Two solar cells, each 25 mm wide, 34 mm long and 3.1 g, must sit side by side with a 6 mm gap on top of a body that spins at up to 400 rpm; design the piece that joins them to it. The cells' front edges lie 13 mm ahead of the spin axis, and the body offers a flat bar 8 mm wide and 0.8 mm thick, running fore and aft, with one M2 screw 5.5 mm ahead of the axis and a head 4 mm across. The cells must stay square to the bar, yet shift 0.5 mm fore and aft to trim the balance, and the solder pads under them, from 17 mm behind the axis, stay free. Dry rooms; 500 a year.

A single screw lets the cells swing, so the piece needs a second hold that still lets them slide. Two ears at the rear edge fold down astride the bar, 8.2 mm apart, which leaves 0.1 mm a side. They reach 2.0 mm below the plate and narrow at the tip as a lead-in.

The plate is 0.8 mm PVC, 20 x 14 mm, die-cut, with one hot fold for both ears. It reaches 7 mm under each cell, a glue face of 7 × 14 = 98 mm². At 400 rpm a cell pulls outward with only 0.0031 kg × 41.9² × 0.016 m = 0.09 N.

The screw passes a slot 2.2 mm wide and 3.2 mm long. Shifting 6.5 g by 0.5 mm trims 3.3 g mm each way. The ears end 3 mm behind the axis, well ahead of the pads.

The part in CadQuery (millimetres):

```python
"""Cell strip. The origin is the middle of the plate's front edge, on its underside, 13 mm ahead of the spin axis; y runs aft, z up."""

from math import sqrt
import cadquery as cq

SHEET = 0.8  # white rigid PVC
BEND_R = 0.8  # inside radius of a square fold
LEAD_IN = 0.3  # the ears' tips narrow by so much a side
STRIP_W = 8
CLEAR_D = 2.2
CELL_FRONT = -13  # front edge of cells and plate, from the spin axis
CELL_STRIP_L = 20
CELL_STRIP_W = 14
EAR_ROOT = 0.4  # two ears fold down astride the bar, and keep the cells square
EAR_L = 1.2
EAR_PLAY = 0.1  # a side
TRIM = 0.5  # the strip's slot lets the cells shift so far each way, to trim the balance
TOP_SCREW_Y = -5.5
EAR_GAP = STRIP_W + 2 * EAR_PLAY
EAR_W = (CELL_STRIP_L - EAR_GAP) / 2

BEND_Y = CELL_STRIP_W + EAR_ROOT  # the fold's centre line
BEND_Z = -BEND_R
OUTER_R = BEND_R + SHEET
EAR_IN = EAR_GAP / 2
EAR_OUT = EAR_IN + EAR_W

# root and fold, seen from the side
ear = (
    cq.Workplane("YZ", origin=(EAR_IN, 0, 0))
    .moveTo(CELL_STRIP_W, 0)
    .lineTo(BEND_Y, 0)
    .threePointArc((BEND_Y + BEND_R / sqrt(2), BEND_Z + BEND_R / sqrt(2)), (BEND_Y + BEND_R, BEND_Z))
    .lineTo(BEND_Y + OUTER_R, BEND_Z)
    .threePointArc((BEND_Y + OUTER_R / sqrt(2), BEND_Z + OUTER_R / sqrt(2)), (BEND_Y, SHEET))
    .lineTo(CELL_STRIP_W, SHEET)
    .close()
    .extrude(EAR_W)
)
# tapered tip, hanging from the fold
tip = (
    cq.Workplane("XZ", origin=(0, BEND_Y + OUTER_R, 0))
    .polyline([
        (EAR_IN, BEND_Z),
        (EAR_OUT, BEND_Z),
        (EAR_OUT - LEAD_IN, BEND_Z - EAR_L),
        (EAR_IN + LEAD_IN, BEND_Z - EAR_L),
    ])
    .close()
    .extrude(SHEET)
)
ear = ear.union(tip)

strip = (
    cq.Workplane("XY")
    .moveTo(0, CELL_STRIP_W / 2)
    .rect(CELL_STRIP_L, CELL_STRIP_W)
    .moveTo(0, TOP_SCREW_Y - CELL_FRONT)
    .slot2D(2 * TRIM + CLEAR_D, CLEAR_D, 90)
    .extrude(SHEET)
    .union(ear)
    .union(ear.mirror("YZ"))
)

result = strip
```
